- 450,000 a year, three in each robot vacuum.
- Job: the first reduction after a small motor, in a closed, greased gearbox that runs both ways.
- It turns on a fixed 2 mm steel pin between two bosses. Datum z = 0 is the lower boss; the upper one is at 10.2 mm.
- Driven by a pinion of module 0.5, 12 teeth, shifted out by 0.3 module, 15.25 mm away, from z -0.1 to 6.6.
- Drives a wheel of module 0.7, 44 teeth, shifted in by 0.3 module, 19.6 mm away, from z 5.7 to 10.
- Under that wheel, on the same shaft, is a pinion 13.1 mm across, from z 0.2 to 5.7. Keep clear of it.
- All teeth: 20 degree involute, backlash 0.24 module a mesh.
- Peak torque 37 mN m at about 1,100 rpm.

Centre distances and mating teeth settle the counts: 15.25 mm with a 12-tooth pinion of module 0.5 needs 49 teeth, and 19.6 mm with 44 teeth of module 0.7 needs 12. The shifts mirror those of the mates, so the standard distances hold. Each tooth is thinned by 0.12 module, half the backlash.

In grease, acetal runs quietly on steel and on itself, and injection moulding gives both sets of teeth in one piece.

- The large wheel is 25.2 mm across and clears the neighbouring pinion by 0.4 mm.
- Its face is 3.4 mm. Rim and web are both 1.8 mm thick, so it shrinks evenly and stays round.
- The small pinion carries 37 mN m / 4.2 mm = 8.8 N. Over the 4.3 mm in mesh, with a form factor of 0.25, that is 12 MPa.
- The bore is cored from both ends to a 2.1 mm waist, with draft for the core pins.
- Length 9.8 mm leaves 0.4 mm of end play.

The part in FreeCAD (millimetres):

```python
"""First gear. The lower boss, the brief's datum, lies at z = 2.4 here."""

import math
import FreeCAD as App
import Part
from FreeCAD import Vector

DRAFT = 0.6  # degrees a side on hidden walls
LOW_Z = 2.6
HIGH_Z = 12.4
SHIFT, BACKLASH = 0.3, 0.24  # in modules; the pinions are shifted out, the wheels in
FIRST, SECOND = (0.5, 12, 49), (0.7, 12, 44)  # module, teeth of pinion and wheel


def polar(r, angle):
    return Vector(r * math.cos(math.radians(angle)), r * math.sin(math.radians(angle)), 0)


def lean(height, angle=DRAFT):
    return height * math.tan(math.radians(angle))


def teeth(module, count, shift):
    """An involute gear of 20 degrees with a tooth on +x."""
    pressure, pitch = math.radians(20), module * count / 2
    base, tip, root = pitch * math.cos(pressure), pitch + module * (1 + shift), pitch - module * (1.25 - shift)
    involute = lambda a: math.tan(a) - a
    half = lambda r: math.degrees((math.pi / 2 + 2 * shift * math.tan(pressure) - BACKLASH / 2) / count + involute(pressure) - involute(math.acos(min(base / r, 1))))
    middle = (base + tip) / 2
    edges = []
    for k in range(count):
        turn = 360 * k / count
        a, b, c, d, e, f, g, h, i = [
            polar(r, turn + angle)
            for r, angle in (
                (root, -half(base)),
                (base, -half(base)),
                (middle, -half(middle)),
                (tip, -half(tip)),
                (tip, half(tip)),
                (middle, half(middle)),
                (base, half(base)),
                (root, half(base)),
                (root, 360 / count - half(base)),
            )
        ]
        edges += [
            Part.LineSegment(a, b).toShape(),
            Part.Arc(b, c, d).toShape(),
            Part.LineSegment(d, e).toShape(),
            Part.Arc(e, f, g).toShape(),
            Part.LineSegment(g, h).toShape(),
            Part.LineSegment(h, i).toShape(),
        ]
    return Part.Face(Part.Wire(edges))


def pinion(stage, z0, z1):
    return teeth(stage[0], stage[1], SHIFT).translated(Vector(0, 0, z0)).extrude(Vector(0, 0, z1 - z0))


def gear_wheel(stage, z0, z1, hub):
    """A toothed rim on a web, cored from above."""
    module, _, count = stage
    wheel = teeth(module, count, -SHIFT).translated(Vector(0, 0, z0)).extrude(Vector(0, 0, z1 - z0))
    floor = z0 + 1.8
    depth = z1 - floor
    rim_r, hub_r = (module * (count - 3.1) - 3.6) / 2, hub / 2
    core = Part.makeCone(rim_r - lean(depth, 1), rim_r, depth, Vector(0, 0, floor))
    boss = Part.makeCone(hub_r + lean(depth, 1), hub_r, depth, Vector(0, 0, floor))
    return wheel.cut(core.cut(boss))


def pin_bore(gear, waist):
    """The bore of a gear that turns on a 2 mm pin, cored from both faces."""
    for face in (LOW_Z, HIGH_Z):
        depth = abs(face - waist)
        gear = gear.cut(Part.makeCone(1.05 + lean(depth), 1.05, depth, Vector(0, 0, face), Vector(0, 0, waist - face)))
    return gear


gear = gear_wheel(FIRST, LOW_Z, LOW_Z + 3.4, 10.6)
gear = gear.fuse(pinion(SECOND, LOW_Z + 3.4, HIGH_Z)).removeSplitter()
gear = pin_bore(gear, 7.5)

result = gear
Part.show(result)
```
